Three of these blades make an 8-inch folding propeller of about 4 inches pitch that turns anticlockwise seen from above. Each swings on a 4 mm steel pin, 9.5 mm from the shaft, in a hub gap of 4.3 mm that it shares with a thin spring washer; round the pin there is 5.3 mm of room towards the hub's boss. A propeller gives up to 30 N and reaches 19,400 rpm. The maker can't fill a moulded wall thinner than 0.8 mm. With two such propellers on an aircraft, 3,000 blades are needed a year.

Spin loads this blade far more than lift does. At 2.5 g, with its centre of mass near 43 mm, it pulls 0.0025 × 0.043 × 2,030² = 440 N, against 10 N of thrust. The eye is 10 across, 4 thick and bored 4.2, which gives 440/23.2 = 19 MPa on average and several times that at the bore's edge. Glass-filled nylon stands it, but as a wear part.

Injection moulding gives the twisted shape directly, gated at the eye. The chord is widest, about 23 mm, at radius 28, and from radius 43 outward the twist holds a pitch of about 4.1 inches. The crest thins from 1.9 at radius 28 to 0.9 at the tip. Toward the back the outer section stays 0.85 thick, measured upright, and a bevel on each face brings the trailing edge to about 0.4. Near radius 58 the faces slope by 24° just before the bevel, so the wall there is only 0.85 × cos 24° = 0.78. That misses the 0.8 limit: from radius 43 to 74 the upright thickness toward the back must grow to 0.95, which leaves 0.95 × cos 28° = 0.84 even at radius 43, where the faces slope by 28°. The bevelled edge is under the limit too, so whether it fills is to be tested; if it doesn't, the bevel must go. The tip is swept back.

The part in build123d (millimetres):

```python
"""Blade CCW. Origin on the hinge pin's axis, half way up the eye; x points out along the blade, z up. The sections' radii are from the shaft."""

from build123d import *

PIN_R = 9.5
EYE_T = 4
EYE_D, EYE_BORE = 10, 4.2
WALL, EDGE_BEVEL = 0.85, 0.22  # upright thickness toward the back, for a mould that fills 0.8; a bevel on each face takes it down to a 0.4 edge
BLADE_ROOT = [(14.5, 4.4, 0, -4.4, 0, EYE_T, EYE_T, EYE_T, 0), (19, 4.9, 0.7, -6, -1.2, 2.9, 2.3, 1.7, 0.1), (23.5, 6.3, 2, -9.2, -3.8, 2.3, 1.5, 1.2, 0.4), (28, 8, 3.4, -12.3, -6.6, 1.9, 1.2, 1, 0.8)]
BLADE_SPAN = [BLADE_ROOT[-1], (43, 8.2, 3.1, -10.7, -4.1, 1.4, 0.9, 0.9, 0.8), (58, 7.8, 2.5, -9, -2.4, 1.15, WALL, WALL, 0.7), (74, 7.1, 1.8, -7.2, -1.4, 1, WALL, WALL, 0.5), (90, 6, 1.1, -5.4, -1, 0.9, WALL, WALL, 0.3)]
BLADE_TIP = [BLADE_SPAN[-1], (94, 5.1, 0.8, -5.2, -1, 0.9, WALL, WALL, 0.3), (98, 2.6, 0.2, -5.8, -1.2, 0.9, WALL, WALL, 0.2), (100.2, -0.6, -0.5, -6.4, -1.4, 0.9, WALL, WALL, 0.1), (101.3, -4.4, -1.2, -6.8, -1.6, 0.9, WALL, WALL, 0)]
CREST, AEROFOIL = 0.3, [(0.05, 0), (0.15, 0.73), (0.3, 1), (0.5, 0.85), (0.75, 0.43), (0.96, 0)]


def camber_line(row, hand):
    """Points along the middle of a blade section, from just behind the nose to the trailing edge's bevel, each with the thickness there."""
    radius, lead_y, lead_z, trail_y, trail_z, crest, nose, tail, camber = row
    return [(Vector(radius - PIN_R, hand * (lead_y + (trail_y - lead_y) * u), lead_z + (trail_z - lead_z) * u + 4 * camber * u * (1 - u)), crest * f + (nose if u < CREST else tail) * (1 - f)) for u, f in AEROFOIL]


def trailing_edge(row, hand):
    return Vector(row[0] - PIN_R, hand * row[3], row[4])


def blade_section(row, hand):
    """An aerofoil: its round nose runs smoothly into both faces."""
    line, steps = camber_line(row, hand), [u for u, _ in AEROFOIL]
    upper, lower = (Edge.make_spline([p + Vector(0, 0, side * t / 2) for p, t in line], parameters=steps) for side in (1, -1))
    reach = 4 / 3 * steps[0] * (row[1] - row[3])
    ahead = [face @ 0 - (face % 0) * reach / abs((face % 0).Y) for face in (lower, upper)]
    tail = [upper @ 1, *[trailing_edge(row, hand) + Vector(0, 0, side * (line[-1][1] / 2 - EDGE_BEVEL)) for side in (1, -1)], lower @ 1]
    return Face(Wire([upper, *[Edge.make_line(a, b) for a, b in zip(tail, tail[1:])], lower, Edge.make_bezier(lower @ 0, *ahead, upper @ 0)]))


hand = 1

with BuildPart() as part:
    for rows in (BLADE_ROOT, BLADE_SPAN, BLADE_TIP):
        loft([blade_section(row, hand) for row in rows])
    extrude(blade_section(BLADE_ROOT[0], hand), amount=BLADE_ROOT[0][0] - PIN_R, dir=(-1, 0, 0))
    Cylinder(EYE_D / 2, EYE_T)
    Hole(EYE_BORE / 2)

result = part.part
```
